This side plate closes a robot forearm opposite its elbow servo and carries the fixed bolt on which the upper arm's free plate turns. From the elbow axis on the plate's inner face, x toward the tail and z up, an M3 x 25 hexagon bolt points outward at the origin; the servo's case ends 3.5 mm inside, and the upper arm's plate swings 9.5 mm outside, with a 0.5 washer and a 2.4 nut to fit between. Two spacers have pairs of tabs, 3.4 x 20.5, at x -78 ± 4.6 and 26 ± 4.6, each with a 2.9 mm screw at z 0, and the gripper's neck is screwed at (-89.5, -40) and (-83.2, -20.5). A roof butts against the plate with its top at z 14.5 from x 34 to -69, rising to 18.3 at x -78 and falling in the same arc to 15.8 at x -86.2, where it ends. The bolt carries about 1.1 N; the arm works indoors, and 100 plates a year are wanted.

All loads here are small, so a flat plate is enough, and 4 mm leaves 5.5 mm outside it for washer and nut. It prints in PLA flat on its outer face, with the one pocket open upward.

That pocket is a hexagon, 5.8 mm across flats and 2 mm deep, on the inner face. It keeps the bolt's head from turning, since nobody can hold it once the forearm is shut. It also sinks the head flush, so the full 3.5 mm to the servo stays free. Two millimetres of plate remain under the head.

The upper edge follows the roof, which closes the forearm without a step. The front drops to z -45.5 to surround both neck screws, with 3.9 mm of plastic below the lower hole.

Tab slots have 0.2 mm of play a side and run 0.8 mm further toward the roof. Screw holes are 3.2 mm.

CAD program (OpenSCAD, mm):

```openscad
// Forearm cheek. The idler side. Origin: on the elbow's axis, 19.5 mm inside the plate's inner face; y points outward.

$fn = 96;

HAND_X = -89.5;                  // front neck screw from the elbow
HAND_Z = -40;
HAND_TILT = 18;                  // the hand points this far forward of square
FIT = 0.2;                       // play a side between printed pieces
NOZZLE = 0.4;                    // sharp printed corners are rounded by this much
M3_SNUG = 3.2;
HEAD_H = 2;                      // ISO 4017 M3
HEAD_POCKET = 5.8;
BIG_CLEAR = 3.2;
TAB_T = 3.4;
TAB_L = 20.5;
TAB_PITCH = 9.2;
FORE_Y = 2;
FORE_INNER = 35;
SIDE_T = 4;
ROOF_Z = 14.5;
BELLY_Z = -15;
CROWN = [[-69, ROOF_Z], [-78, 18.3], [-86.2, 15.8]];
CHEEK = [[-95, -45.5], [-82, -45.5], [-70, BELLY_Z]];
KEEL = [[-16, BELLY_Z], [22.5, -22]];
TAIL = [[35, -11.5], [38.5, 1], [34, ROOF_Z]];
SPACER_X = [-78, 26];
SLOT_EXTRA = 0.8;                // the forearm's slots run on toward the roof
FAR_Y = FORE_Y + FORE_INNER / 2;
NECK_SCREWS = [0, -20.5];
ARC_STEPS = 24;
eps = 0.01;

function row(count, pitch) = [for (k = [0 : count - 1]) (k - (count - 1) / 2) * pitch];

function neck_screw(along) =
    [HAND_X - along * sin(HAND_TILT), HAND_Z - along * cos(HAND_TILT)];

function unit(v) = v / norm(v);

// Centre of the circle through three points.
function arc_centre(a, b, c) =
    let (d = 2 * (a.x * (b.y - c.y) + b.x * (c.y - a.y) + c.x * (a.y - b.y)))
    [(a * a) * (b.y - c.y) + (b * b) * (c.y - a.y) + (c * c) * (a.y - b.y),
     (a * a) * (c.x - b.x) + (b * b) * (a.x - c.x) + (c * c) * (b.x - a.x)] / d;

// Counterclockwise arc through three points.
function arc(p) =
    let (o = arc_centre(p[0], p[1], p[2]),
         r = norm(p[0] - o),
         from = atan2(p[0].y - o.y, p[0].x - o.x),
         to = atan2(p[2].y - o.y, p[2].x - o.x),
         sweep = (to - from + 360) % 360)
    [for (i = [0 : ARC_STEPS])
        let (t = from + sweep * i / ARC_STEPS)
        o + r * [cos(t), sin(t)]];

// Outer corner p, between its neighbours a and b, rounded by r.
function rounded(a, p, b, r) =
    let (u = unit(a - p),
         v = unit(b - p),
         half = acos(u * v) / 2,
         reach = r / tan(half))
    arc([p + u * reach, p + unit(u + v) * (r / sin(half) - r), p + v * reach]);

// Stands an x-z profile up at y and thickens it outward.
module side(y, thickness) {
    translate([0, y + thickness, 0])
        rotate([90, 0, 0])
            linear_extrude(thickness)
                children();
}

module tab_slots(x, z, extra = 0) {
    for (d = row(2, TAB_PITCH))
        translate([x + d, z + extra / 2])
            square([TAB_T + 2 * FIT, TAB_L + 2 * FIT + extra], center = true);
    translate([x, z])
        circle(d = BIG_CLEAR);
}

module forearm_outline() {
    polygon(concat(
        arc(CROWN),
        rounded(CROWN[2], CHEEK[0], CHEEK[1], NOZZLE),
        rounded(CHEEK[0], CHEEK[1], CHEEK[2], NOZZLE),
        [CHEEK[2]],
        KEEL,
        arc(TAIL)
    ));
}

module forearm_side() {
    difference() {
        forearm_outline();
        for (x = SPACER_X)
            tab_slots(x, 0, SLOT_EXTRA);
        for (along = NECK_SCREWS)
            translate(neck_screw(along))
                circle(d = BIG_CLEAR);
    }
}

module cheek() {
    difference() {
        side(FAR_Y, SIDE_T)
            difference() {
                forearm_side();
                circle(d = M3_SNUG);
            }
        side(FAR_Y - eps, HEAD_H + eps)
            circle(r = HEAD_POCKET / 2 / cos(30), $fn = 6);
    }
}

cheek();
```
